In each track frame of a small tracked carrier, a rail with the road wheels' axles hangs below a main beam, and this part joins the two near the front. Beam and rail are steel tubes, both 40 mm wide, on one centreline, with 56 mm between the beam's underside and the rail's top; slide guides cover both sides of the beam here, so only its underside is free. The wheels' inner faces stand 34 mm either side of the centreline. With half the loaded machine on the front wheel station, the part takes 5 kN of compression, and in a turn a side force of 2.5 kN acts at the ground, 177 mm below the beam. It works in mud and water; 120 are needed a year.

The beam's sides are taken, so a strap can't lap onto them, and the joint has to stand between the two tubes. I use a piece of 40 × 40 × 3 mm square tube in S355, sawn square to 56 mm and welded all round at both ends. Its side walls stand in line with those of the rail, so the load passes from wall to wall rather than into the middle of a thin face.

The side force decides the section. It bends the top weld with 2.5 kN × 177 mm = 443 N m, which a section modulus of about 4,800 mm³ turns into 92 MPa. Compression adds 5,000 / 420 = 12 MPa. A flat plate on edge along the rail would carry the compression too, but would be weak in exactly this sideways direction.

The tube leaves 14 mm to the wheels on each side. It needs no holes, and both ends are closed by the weld.

The model, in CadQuery:

```python
"""Rail post."""

import cadquery as cq

BELT_T = 21
LUG_H = 15
WHEEL_D = 132
WHEEL_SINK = 1  # the weight presses the road wheels this far into the rubber
ROLLING_R = WHEEL_D / 2 - WHEEL_SINK
WHEEL_Z = LUG_H + BELT_T + ROLLING_R
IDLER_Z = 202
TUBE_W = 50
WALL = 3
TUBE_R = 4.5
BEAM_Z = IDLER_Z
BEAM_BOTTOM = BEAM_Z - TUBE_W / 2
RAIL = 40
RAIL_POST_L = BEAM_BOTTOM - WHEEL_Z - RAIL / 2


def sawn_tube(width, height, length, wall=WALL, radius=TUBE_R):
    """A tube along X about its middle."""
    bore = (
        cq.Workplane("XY")
        .box(length, width - 2 * wall, height - 2 * wall)
        .edges("|X")
        .fillet(radius - wall)
    )
    return cq.Workplane("XY").box(length, width, height).edges("|X").fillet(radius).cut(bore)


result = sawn_tube(RAIL, RAIL, RAIL_POST_L)
```
